Between the two stages of a robot's gearbox, a short shaft carries a pinion and a larger gear and passes up to 17.4 N m from one to the other. It turns in two ball bearings of 9.525 mm bore and 7.14 mm width, whose facing sides are 25.4 mm apart. Taking the first bearing's inner side as datum, the pinion fills 0.2 to 13.7 mm and the gear 13.7 to 25.2 mm, both with bores for a 3/8 inch hexagon. The pinion's mesh pushes sideways with 2.1 kN, centred 6.5 mm from the datum. The shaft runs in grease at up to 1,490 rpm; the yearly need is 400.

The gears' bores ask for a hexagon, so I start from 9.525 mm hexagon bar and turn only the ends. The flats carry the torque without keys.

The journals are 9.52 mm, which just removes the corners. The corners left between them stand 0.7 mm proud and act as shoulders against the bearings' inner rings. The hexagon is 25 mm long, which leaves 0.2 mm free at each end, so the bearings are never squeezed. Overall length is 39.7 mm, flush with the bearings' outer sides, and the ends have 0.5 mm chamfers.

Torsion is 17,400 / (0.188 × 9.525³) = 107 MPa. The mesh acts 10 mm from one bearing's middle and 22.5 mm from the other's. It bends the shaft by 14.6 N m, about 160 MPa at the corners. Together that is some 250 MPa, which 42CrMo4 carries easily. A black finish protects the steel in storage.

CAD program (OpenSCAD, mm):

```openscad
// Cluster shaft. The datum, the first bearing's inner side, is at z = 1.57; z runs towards the second bearing.

$fn = 96;
eps = 0.01;

R6 = [9.525, 22.225, 7.14];
FR6 = [each R6, 24.6];
BEARING_FLANGE_T = 1.57;
SMALL_HEX = 9.525;
GEAR_PLAY = 0.2;  // at each end of a stack of gears
GEARS_FROM = BEARING_FLANGE_T + GEAR_PLAY;
PINION_FACE = 12.5;
CLUSTER_FACE = 9.5;
GEAR_HUB_H = 1;
CLUSTER_GEAR_FROM = GEARS_FROM + GEAR_HUB_H + PINION_FACE;
GEARS_TO = CLUSTER_GEAR_FROM + CLUSTER_FACE + 2 * GEAR_HUB_H;
JOURNAL_D = 9.52;  // for R6 bearings
SHAFT_EDGE = 0.5;
BEARING_FROM = GEARS_TO + GEAR_PLAY;
BEARING_TO = BEARING_FROM + R6[2];

module hexagon(across_flats) {
    circle(d = across_flats / cos(30), $fn = 6);
}

// The solid of revolution whose outside is this list of [radius, z].
module revolved(profile) {
    rotate_extrude()
        polygon([[0, profile[0][1]], each profile, [0, profile[len(profile) - 1][1]]]);
}

function journal_profile() = [
    [JOURNAL_D / 2, GEARS_TO],
    [JOURNAL_D / 2, BEARING_TO - SHAFT_EDGE],
    [JOURNAL_D / 2 - SHAFT_EDGE, BEARING_TO]
];

function cluster_shaft_profile() =
    let (foot = BEARING_FLANGE_T - FR6[2], corner = SMALL_HEX * 0.6) [
        [JOURNAL_D / 2 - SHAFT_EDGE, foot],
        [JOURNAL_D / 2, foot + SHAFT_EDGE],
        [JOURNAL_D / 2, GEARS_FROM],
        [corner, GEARS_FROM],
        [corner, GEARS_TO],
        each journal_profile()
    ];

across_flats = SMALL_HEX;
profile = cluster_shaft_profile();

intersection() {
    revolved(profile);
    translate([0, 0, profile[0][1] - eps])
        linear_extrude(profile[len(profile) - 1][1] - profile[0][1] + 2 * eps)
            hexagon(across_flats);
}
```
